A steering post drops 3 mm when the rear wheel of a glass lifter goes light, and an overload switch above must notice. The part needed here carries the post's movement up to the switch. From the post's top face, which has a central M10 thread 18 mm deep, the switch's 9 mm plunger is 63 mm up on the same axis. A fixed plate surrounds the axis from 53 to 61 mm up, with a 22 mm hole. The post turns 90° each way under the plunger, which presses with a few newtons. The switching height must be adjustable by a few millimetres and then stay put. Yearly need: 150.

The post turns while the plunger stands still, so the contact must look the same at every angle: a plain round face on the axis. I turn the part from S355 bar as one long-headed screw.

The head is 18 mm across, which passes the 22 mm hole with 2 mm all round and leaves a 16 mm flat inside its chamfer for the 9 mm plunger. It is 52 mm long, so its shoulder stands 11 mm above the post at the nominal setting. That gap takes a thin M10 lock nut 5 mm high and leaves room to screw the part down.

The M10 shank is 25 mm long, with 14 mm of it in the post. One turn moves the face by 1.5 mm. A 6 mm cross hole takes a tommy bar, to hold the setting while the nut is tightened. An undercut below the shoulder lets the thread run out.

The model, in CadQuery:

```python
"""Striker. Screwed in or out to set the overload switch, and locked by its nut.
The shoulder under the head is z = 0, nominally 11 above the post's top face; the thread points down."""

import cadquery as cq

PITCH = {3: 0.5, 4: 0.7, 5: 0.8, 6: 1, 8: 1.25, 10: 1.5, 12: 1.75, 16: 2, 20: 2.5}
TILLER_Z = 598
TILLER_ROOT = 48
STRIKER_TOP = 708
STRIKER_THREAD, STRIKER_SET = 25, 11


def relief(d, z, way):
    """An undercut at the end of a male thread that runs up to a shoulder at z."""
    core = round(d - 1.5 * PITCH[d], 1) / 2
    return cq.Workplane("XY", origin=(0, 0, z)).circle(d / 2).circle(core).extrude(way * 2.5)


POST_TOP = TILLER_Z + TILLER_ROOT - 1

head = (
    cq.Workplane("XY")
    .circle(18 / 2)
    .extrude(STRIKER_TOP - POST_TOP - STRIKER_SET)
    .edges("%CIRCLE")
    .chamfer(1)
)
thread = (
    cq.Workplane("XY")
    .circle(10 / 2)
    .extrude(-STRIKER_THREAD)
    .faces("<Z")
    .edges()
    .chamfer(1)
    .cut(relief(10, 0, -1))
)
tommy_hole = cq.Workplane("XZ", origin=(0, 0, 20)).circle(6 / 2).extrude(10, both=True)  # for a tommy bar

result = head.union(thread).cut(tommy_hole)
```
